Where a soft finger leaves its gripper's palm, one small part has two jobs: it fixes the finger to the seat below, and it keeps the muscle from creeping between fingers.
- From the seat's face upward: the finger is a rubber strip 1.5 mm thick and 10 mm wide, with a slot 3 mm across the finger and 2 mm along it.
- Under the slot the seat has a pocket, 3.4 x 2.4 mm and 3.8 mm deep, for glue.
- An air muscle passes twice, 2.3 mm either side of the finger's middle and 4 mm above the seat. It is 2.2 mm thick at rest and swells under pressure.
- In one finger the muscle ends here, in a hard 3.4 mm collar that pulls toward the fingertip with 5.4 N.
- 15 a year, all alike.

I make it a flat plate, 2 mm thick, that stands across the finger. Two 2 mm holes pinch the 2.2 mm muscle. Under pressure it swells on both sides of them, so no finger can draw on another's stroke, and the 3.4 mm collar can't pass either.

Above the strip the plate is 10 mm wide and 5 mm high, with its top corners rounded to 2.5 mm. It is wider than the slot, so it holds the strip down on the seat. A 3 mm tenon runs through the slot and 3.5 mm into the pocket, where glue fills the 0.2 mm all round. Its end is tapered to find the way in.

The worst bending is at the seat's face: 5.4 N x 4 mm on a 3 x 2 mm section is 11 MPa. PLA takes that when the layers run up the tenon, so the plate is printed lying flat, and solid.

CAD program (build123d, mm):

```python
"""Anchor rib. The first rib of a finger. Its tenon is glued into the seat, and so pins the strip to it."""

from build123d import *

FINGER_W = 10
STRIP_T = 1.5
RIB_T = 2
RIB_H = 6.5
RIB_CORNER_R = 2.5
ANCHOR_HOLE = 2  # the first rib pinches the muscle, which swells on both sides of it, so that no finger can draw on another's stroke
TENON_W = 3  # each rib's tenon passes through a slot in the strip
ANCHOR_DEPTH = 3.5  # the first ribs' tenons go on into the seat
MUSCLE_Y = 2.3
MUSCLE_Z = 4
LEAD_IN = 0.3


def rib(hole, tenon):
    """It stands across the strip, whose back is at y = 0. tenon: one flank of it, from the strip's face downward."""
    with BuildPart() as part:
        with BuildSketch() as outline:
            with Locations((0, STRIP_T)):
                Rectangle(FINGER_W, RIB_H - STRIP_T, align=(Align.CENTER, Align.MIN))
            fillet(outline.vertices().group_by(Axis.Y)[-1], RIB_CORNER_R)
            Polygon(*tenon[::-1], *[(-x, y) for x, y in tenon], align=None)
            with Locations((-MUSCLE_Y, MUSCLE_Z), (MUSCLE_Y, MUSCLE_Z)):
                Circle(hole / 2, mode=Mode.SUBTRACT)
        extrude(amount=RIB_T / 2, both=True)
    return part.part


half = TENON_W / 2

result = rib(ANCHOR_HOLE, [(half, STRIP_T), (half, LEAD_IN - ANCHOR_DEPTH), (half - LEAD_IN, -ANCHOR_DEPTH)])
```
